Each powder hopper in a kitchen dispenser needs a cover against steam, taken off by hand for every refill. Measures are from the hopper's rim.

- The rim is 82 mm wide and 134 mm long outside, with 2 mm walls. Inside it is 78 x 130 mm.
- The hopper's front wall slopes inward, 62 degrees from level; the other walls are nearly upright.
- The cabinet's lid closes 3.8 mm above the rim.
- The next hopper's rim is 8 mm away at the side, and the opposite one 11 mm in front. Behind the rim there are 19 mm free.
- The cover must not slide off, and wet fingers must find a hold.
- It is washed daily in hot water and touches salt, sugar and spices.
- Six a machine make 1,200 a year.

At 1,200 a year a small mould pays, and polypropylene stands hot water, salt and being dropped. The lid just rests on the rim, so washing it needs no tool.

With 3.8 mm above the rim there is no room for a knob. The plate is 1.8 mm thick and runs 6 mm past the rim at the rear, the only side with space for a fingertip. Elsewhere it ends with the rim, so neighbouring lids don't touch.

A skirt 5 mm deep keeps it in place, with 0.4 mm of play at each side and 0.5 mm at the rear. In front it stands about 3 mm back at the top, because the sloping wall comes 2.7 mm inward over the skirt's depth.

The skirt is 1.0 to 1.4 mm thick and tapers both inside and out, so the lid leaves a plain two-plate mould without slides.

The model, in CadQuery:

```python
"""Hopper lid. Own origin: on the rim, over the outlet. Its rear end stands out as a grip."""

import math
import cadquery as cq

HOPPER_WALL, HOPPER_HALF, HOPPER_TOP, HOPPER_DRAFT, HOPPER_SLOPE = 2, 41, 96, 1, 62
HOPPER_FRONT = 26
HOPPER_REAR = 118
HOPPER_KNEE = 20
DRAFT, RAKE = math.tan(math.radians(HOPPER_DRAFT)), math.tan(math.radians(90 - HOPPER_SLOPE))
HOPPER_MOUTH = (HOPPER_FRONT - (HOPPER_TOP - HOPPER_KNEE) * RAKE, HOPPER_REAR + HOPPER_TOP * DRAFT)
CAP_T, CAP_SKIRT, CAP_GRIP = 1.8, 5, 6


def rounded_rect(width, height, radius):
    return cq.Sketch().rect(width, height).vertices().fillet(radius)


front, rear = HOPPER_MOUTH
length, middle = rear - front - 2 * HOPPER_WALL - 4, (front + rear + 3) / 2

plate = (
    cq.Workplane("XY", origin=(0, (front + rear + CAP_GRIP) / 2, 0))
    .placeSketch(rounded_rect(2 * HOPPER_HALF, rear - front + CAP_GRIP, 5))
    .extrude(CAP_T, taper=2)
)
skirt = (
    cq.Workplane("XY", origin=(0, middle, 0))
    .placeSketch(rounded_rect(2 * (HOPPER_HALF - HOPPER_WALL) - 0.8, length, 5))
    .extrude(-CAP_SKIRT, taper=3)
)
pocket = (
    cq.Workplane("XY", origin=(0, middle, -CAP_SKIRT))
    .placeSketch(rounded_rect(2 * (HOPPER_HALF - HOPPER_WALL) - 3.4, length - 2.6, 3.7))
    .extrude(CAP_SKIRT, taper=1)
)

# Both roots of the skirt, inside and outside
half_x, half_y = HOPPER_HALF - HOPPER_WALL - 1, length / 2 - 1
lid = (
    plate.union(skirt)
    .cut(pocket)
    .edges(cq.selectors.BoxSelector((-half_x, middle - half_y, -0.01), (half_x, middle + half_y, 0.01)))
    .fillet(0.6)
)

result = lid
```
